One sheet of the stator of a two-phase stepper motor, stacked to 54 mm. All positions are from the shaft axis.

The rotor is 34.84 mm across, has 50 teeth and runs in a 35 mm bore that is honed after stacking. Eight poles each carry 18 turns of 0.72 mm wire, laid by a needle from the bore over insulation 1.3 mm thick. The motor gives 2 N m at 6 A, and its field alternates at 830 Hz at 1000 rpm.

The outside is the motor's housing, 56.4 mm square at most. M5 screw heads, 8.72 mm across, pass along its corners at (±23.57, ±23.57). Four M3 clamp screws run through at (±25.4, ±16). Sheets must hold together as a stack before clamping. The last of the 108 sheets is a separate part: it takes the pegs of the sheet below in through holes, so that the motor's front end seats flat on it. Quantity: 3.21 million a year.

Millions of equal sheets call for a progressive die. I choose M400-50A, 0.5 mm thick, which limits eddy currents at 830 Hz.

- **Flux:** 2 N m at 6 A with 50 rotor teeth and 72 turns a phase needs 2 / (50 × 6 × 72) = 93 µWb in a pole. A pole 6.5 mm wide and 54 mm long carries that at 0.26 T. The yoke is 3 mm thick behind the slots at the flat sides and 2.4 mm inside the screw holes.
- **Teeth:** each pole has six, at 7 degrees against the rotor's 7.2. The small mismatch smooths the detent. Gaps are 1.4 mm wide and 0.8 mm deep.
- **Slots:** a 2.2 mm mouth admits wire and needle.
- **Outside:** corners cut back to 19 mm from the centre lines stand 4.57 mm from the screw axes, more than the heads' 4.36 mm. Clamp holes are 3.4 mm.
- **Stacking:** four half-sheared pegs, 2 mm wide and 0.25 mm high, lock each sheet to the next.

The model, in build123d:

```python
"""Stator lamination."""

from math import atan2, cos, degrees, radians, sin, sqrt, tan
from build123d import *

FRAME = 56.4  # NEMA 23 square
SHELF, RELIEF_R, EDGE_R = 19, 4.5, 1.5  # corner reliefs that pass the head of an ISO 4762 M5 mounting bolt
SCREW_OUT, SCREW_SIDE = 25.4, 16  # clamp screws, from the axis
SCREW_CLEAR = 3.4
SHEET = 0.5
BORE_D = 35
POLES, POLE_W, YOKE, SHOE_BACK = 8, 6.5, 25.2, 19.4
SHOE_SLOPE, SLOT_MOUTH, SLOT_R = 23, 2.2, 0.5
POLE_TEETH, TOOTH_PITCH, STATOR_GAP_W, STATOR_GAP_H = 6, 7, 1.4, 0.8
LOCK_D, LOCK_H = 2, 0.25  # half-sheared pegs that lock each sheet in the next
STATOR_LOCKS = [(x * 15.5, y * 24.5) for x in (1, -1) for y in (1, -1)]
TIE_SCREWS = [(x * SCREW_OUT, y * SCREW_SIDE) for x in (1, -1) for y in (1, -1)]
POLE_ANGLE = 360 / POLES


def level(z):
    return Plane.XY.offset(z)


def polar(r, angle):
    return r * cos(radians(angle)), r * sin(radians(angle))


def turned(point, angle):
    x, y = point
    return polar(sqrt(x * x + y * y), degrees(atan2(y, x)) + angle)


def corner_relief(inset=0):
    """What one corner lacks of the full square."""
    with BuildSketch() as relief:
        with Locations((SHELF - inset, SHELF - inset)):
            RectangleRounded(FRAME / 2, FRAME / 2, RELIEF_R + inset, align=Align.MIN)
    return relief.sketch


def frame_outline(inset=0, edge_r=EDGE_R):
    """The body's section: a square with four relieved corners."""
    with BuildSketch() as outline:
        Rectangle(FRAME - 2 * inset, FRAME - 2 * inset)
        with PolarLocations(0, 4):
            add(corner_relief(inset), mode=Mode.SUBTRACT)
        fillet([v for v in outline.vertices() if max(abs(v.X), abs(v.Y)) > FRAME / 2 - inset - 0.01], edge_r)
    return outline.sketch


def shape_at(kind, places, *sizes):
    """A sketch of one simple shape at each of the places."""
    with BuildSketch() as shapes:
        with Locations(*places):
            kind(*sizes)
    return shapes.sketch


def winding_slot(inset=0):
    """The slot between the poles at 0 and 45 degrees, open to the bore, as corners (x, y, radius)."""
    half, slope = POLE_ANGLE / 2, radians(SHOE_SLOPE)
    flank, back, r = POLE_W / 2 + inset, YOKE - inset, max(SLOT_R - inset, 0.25)
    shoe = lambda y: SHOE_BACK + inset / cos(slope) - (y - POLE_W / 2) * tan(slope)
    # The shoe's back ends at the side of the mouth, which runs parallel to the slot's middle.
    tip = (shoe(0) * sin(radians(half)) - SLOT_MOUTH / 2) / (cos(radians(half)) + tan(slope) * sin(radians(half)))
    side = [(*turned((BORE_D / 2 - 1.5, -SLOT_MOUTH / 2), half), 0), (shoe(tip), tip, 0.25), (shoe(flank), flank, r), (back, flank, r)]
    other = [(*turned((x, -y), POLE_ANGLE), r) for x, y, r in reversed(side)]
    return side + [(back, back * tan(radians(half)), 1.5 - inset)] + other


def rounded_polygon(corners):
    with BuildSketch() as outline:
        Polygon(*[(x, y) for x, y, _ in corners], align=None)
        for x, y, r in corners:
            if r:
                fillet(outline.vertices().sort_by_distance((x, y, 0))[0], r)
    return outline.sketch


def stator_gaps():
    """The gaps between the teeth of all poles, as the two ends of a round-ended slot."""
    angles = [p * POLE_ANGLE + (k - (POLE_TEETH - 2) / 2) * TOOTH_PITCH for p in range(POLES) for k in range(POLE_TEETH - 1)]
    root = BORE_D / 2 + STATOR_GAP_H - STATOR_GAP_W / 2
    return [(polar(BORE_D / 2 - 0.3, a), polar(root, a)) for a in angles]


def slots(ends, width):
    with BuildSketch() as gaps:
        with Locations(*[Location(((a[0] + b[0]) / 2, (a[1] + b[1]) / 2), degrees(atan2(b[1] - a[1], b[0] - a[0]))) for a, b in ends]):
            SlotCenterToCenter((Vector(ends[0][1]) - Vector(ends[0][0])).length, width)
    return gaps.sketch


def stator_section():
    with BuildSketch() as section:
        add(frame_outline())
        Circle(BORE_D / 2, mode=Mode.SUBTRACT)
        with PolarLocations(0, POLES):
            add(rounded_polygon(winding_slot()), mode=Mode.SUBTRACT)
        add(slots(stator_gaps(), STATOR_GAP_W), mode=Mode.SUBTRACT)
        with Locations(*TIE_SCREWS):
            Circle(SCREW_CLEAR / 2, mode=Mode.SUBTRACT)
    return section.sketch


section = stator_section()
locks = STATOR_LOCKS
last = False

with BuildPart() as sheet:
    extrude(section, SHEET)
    with BuildSketch():
        add(shape_at(Circle, locks, LOCK_D / 2))
    extrude(amount=SHEET if last else LOCK_H, mode=Mode.SUBTRACT)
    if not last:
        with BuildSketch(level(SHEET)):
            add(shape_at(Circle, locks, LOCK_D / 2))
        extrude(amount=LOCK_H)

result = sheet.part
```
